Rain and rinse water must stay out of a drone's electronics bay. A removable cover stands over the bay's flat deck; the seal between them is wanted, 600 a year.
- Datum: frame centre; y runs toward the bay's far end, z from the deck.
- At seal height the cover's side walls are 161.7 mm from the centre line, inside, up to y = 276. They then run straight to 40.4 mm at y = 380.7, where the end wall closes them. Corners R23.
- The deck's edge lies about 1.7 mm inside those walls.
- The cover's back wall crosses the deck from y = 174.3 to 176.3. Its foot stops 2.7 mm above the deck. A notch for the battery leads breaks the wall from x = 114 to 146, up to 19 mm above the deck. A separate foam block, from y = 172 to 180, fills the notch and is bonded on top of the seal.
- Bolt heads, 7 mm across, stand on the deck at (±152.3, 199.6) and (±112.4, 181).
- The cover slides down from above and comes off for service.
- 0 to 40 °C, farm chemicals.

The cover meets the deck in two ways: its sides slide past the edge, and its back wall comes down on top. One flat ring can seal both. I cut it by laser from 4 mm closed-cell foam, which does not soak up water, and bond it to the deck so that it stays when the cover comes off.

At the sides the ring reaches 163.2 mm from the centre line. That is past the deck's edge and 1.5 mm into the cover's wall, so the wall wipes down over the foam's rim and squeezes it. At the back the wall presses the 4 mm foam down to 2.7 mm. In the notch no wall presses it; there the bond between ring and block keeps the water out.

The ring is 9 mm wide. At the sides this leaves nearly 6 mm on the deck for the bond. At the back it runs from y = 172 to 181, with the wall inside that band.

Holes of 8 mm clear the bolt heads. They cut into the ring's inner edge but leave at least 5 mm of foam, and the one nearest the back wall stays clear of it.

The part in OpenSCAD (millimetres):

```openscad
// Cover gasket. Closed ring on the deck: the skirt wipes over its rim, and the back wall stands on it

$fn = 96;
eps = 0.01;

BOTH = [-1, 1];
BODY_HALF = 166;
BODY_CORNER = 278;
NOSE_HALF = 42;
NOSE_Y = 385;
BAY_Y = 172;
BODY_R = 25;
SWEEP = 25;
SIDE_HINGE = [203, 247];
CLAMP_X = [-66, -110];
CLAMP_BOLT = 21.5;
GASKET_T = 4;
GASKET_INSET = 2.8;
GASKET_W = 9;

// The corners of an outline that is symmetric about its second axis.
function mirrored(half) =
    concat(half, [for (i = [len(half) - 1 : -1 : 0]) [-half[i][0], half[i][1]]]);

// Back, corner and nose of a bay on its right half, drawn in by inset.
function body_plan(inset = 0, back_inset = 0) =
    let (cheek = atan2(NOSE_Y - BODY_CORNER, BODY_HALF - NOSE_HALF))
    [[BODY_HALF - inset, BAY_Y + back_inset],
     [BODY_HALF - inset, BODY_CORNER - inset * tan(45 - cheek / 2)],
     [NOSE_HALF - inset * tan(cheek / 2), NOSE_Y - inset]];

module bay_section(inset, back_inset, radius, wall) {
    r = radius - wall;
    back_r = 8 - wall;
    hull() {
        offset(r = r)
            polygon(mirrored(body_plan(inset + r, back_inset + r)));
        // the back corners are tighter
        for (s = BOTH)
            translate([s * (BODY_HALF - inset - back_r), BAY_Y + back_inset + back_r])
                circle(back_r);
    }
}

// Bolts of the rear side clamps that notch the inner edge of the ring
module clamp_bolts() {
    for (side = [0, 1])
        mirror([side, 0, 0])
            translate(SIDE_HINGE)
                rotate(SWEEP)
                    for (x = CLAMP_X)
                        translate([x, -CLAMP_BOLT, -eps])
                            cylinder(r = 4, h = GASKET_T + 2 * eps);
}

difference() {
    linear_extrude(GASKET_T)
        bay_section(GASKET_INSET, 0, BODY_R - 4, -4);
    translate([0, 0, -eps])
        linear_extrude(GASKET_T + 2 * eps)
            bay_section(GASKET_INSET + GASKET_W, GASKET_W, BODY_R - 4, 4);
    clamp_bolts();
}
```
